The robot's battery slides in from the rear and needs something to guide and carry it. One per robot, 150 a year.

The pack is 160 mm wide, 390 long and 130 high, weighs 12 kg and has 4 mm edge radii. It runs between two self-adhesive nylon strips, 15 mm high and 1 mm thick, and should have about 0.5 mm of play on each side.

Measure from the middle of the pack. The frame's floor below has a window 130 mm wide and 350 long. Its M6 threads lie at 22 mm to either side and 213 mm ahead and behind. The same screws hold an end bracket at each end of the pack, whose foot reaches 30 mm beyond it and must stand level with the pack's underside. Frame walls rise on both sides, 170 mm apart.

The hardest stop, with the robot empty, stays below 5 m/s². Dry indoor use.

A plain U in 2 mm 5052 sheet does this, laser-cut and bent twice. The alloy bends well and needs no coating for the pack to scrape off.

The inside width follows from the pack: 160 mm, two 1 mm strips and 0.5 mm of play a side give 163 mm. That makes 167 mm outside, and leaves 1.5 mm to each frame wall. The sides stand 30 mm high, enough for the 15 mm strips above the bends. Inside, the bends have a 2 mm radius, smaller than the pack's 4 mm edges, so the pack sits flat.

The floor is 450 mm long, 30 mm more than the pack at each end, so the brackets' feet stand level with the pack. Four 6.6 mm holes take the shared M6 screws.

Over the 130 mm window the pack's 118 N bends the floor with only about 6 MPa.

The part in CadQuery (millimetres):

```python
"""Battery tray."""

import cadquery as cq

CLEAR = {3: 3.4, 4: 4.5, 5: 5.5, 6: 6.6, 8: 9}  # ISO 273 clearance holes
BATTERY = (160, 390, 130)
TRAY_T, TRAY_W, TRAY_H = 2, 167, 30
STRAP_FOOT = 30
STRAP_HOLES = 44
STRAP_HOLE_Y = 18
TRAY_L = BATTERY[1] + 2 * STRAP_FOOT

# A U with its legs up, bent to an inside radius of one thickness
inside = (
    cq.Workplane("XY", origin=(0, 0, TRAY_T))
    .box(TRAY_W - 2 * TRAY_T, TRAY_L, TRAY_H, centered=(True, True, False))
    .edges("|Y and <Z")
    .fillet(TRAY_T)
)
tray = (
    cq.Workplane("XY")
    .box(TRAY_W, TRAY_L, TRAY_H, centered=(True, True, False))
    .edges("|Y and <Z")
    .fillet(2 * TRAY_T)
    .cut(inside)
)

# Strap screw holes through the floor
screws = (
    cq.Workplane("XY")
    .rarray(STRAP_HOLES, BATTERY[1] + 2 * STRAP_HOLE_Y, 2, 2)
    .circle(CLEAR[6] / 2)
    .extrude(TRAY_T)
)

result = tray.cut(screws)
```
